- Two of these, face to face, make the short hollow neck between the body and head of a robot-shaped kiosk.
- Datum: centre of the neck's underside; x across, y rearward, z up.
- The body's roof is at z 0 and the head's floor at z 45. The neck's rims meet both.
- A 4 mm flange closes each end, 2 mm inside the rim to leave room for a gasket. It measures 178.8 x 74.8, with tabs 12 wide at y ±20 that reach out to x ±92.
- Flange and tube are welded together.
- Load: 250 N pushed rearward on the head, 459 above z 0, so 115 N·m at the base.
- Outdoors, in view, in the rain.
- 600 a year.

With the flanges given, the tube comes out at 184 x 80 mm outside. I split it front and back into two equal channels, each 184 wide, 40 deep and 45 high. Each needs only two bends, and one drawing serves both. The two welds run down the narrow sides, so the front face has no seam.

The sheet is 2 mm DC01, laser-cut, folded and powder-coated after welding. As a closed box the section modulus is about 31,600 mm³, so the push gives 115,000 / 31,600 = 3.6 MPa.

Notches at both ends of each side take the flange tabs. They are 6 mm deep, which is the 4 mm flange plus the 2 mm gasket, so the flange finds its depth without a gauge. At 13.2 mm wide they leave 0.6 mm either side of a tab, and the weld fills them.

The part in CadQuery (millimetres):

```python
"""Neck half."""

import cadquery as cq

T2 = 2
T4 = 4
SEAM = 0.2
SEAL = 2
TAB_W = 12
TAB_PLAY = 0.6
NECK_W, NECK_H = 184, 45
NECK_D = 80
NECK_TAB_Y = 20


def channel(t, length, w, h):
    """A U-section along z, open towards +y, with its sides ending at y = 0."""
    outer = (
        cq.Workplane("XY")
        .center(0, -h / 2)
        .rect(w, h)
        .extrude(length)
        .edges("|Z and <Y")
        .fillet(2 * t)
    )
    inner = (
        cq.Workplane("XY")
        .center(0, -(h - t) / 2)
        .rect(w - 2 * t, h - t)
        .extrude(length)
        .edges("|Z and <Y")
        .fillet(t)
    )
    return outer.cut(inner)


def flange_notches(tube_w, y, rims_z):
    """Their floors set a flange a squeezed gasket's thickness within the rim; the weld fills them"""
    return (
        cq.Workplane("YZ")
        .pushPoints([(-y, rim_z) for rim_z in rims_z])
        .rect(TAB_W + 2 * TAB_PLAY, 2 * (SEAL + T4))
        .extrude(tube_w, both=True)
        .edges("|X")
        .fillet(SEAM)
    )


half = channel(T2, NECK_H, NECK_W, NECK_D / 2)
half = half.cut(flange_notches(NECK_W, NECK_TAB_Y, (0, NECK_H)))

result = half
```
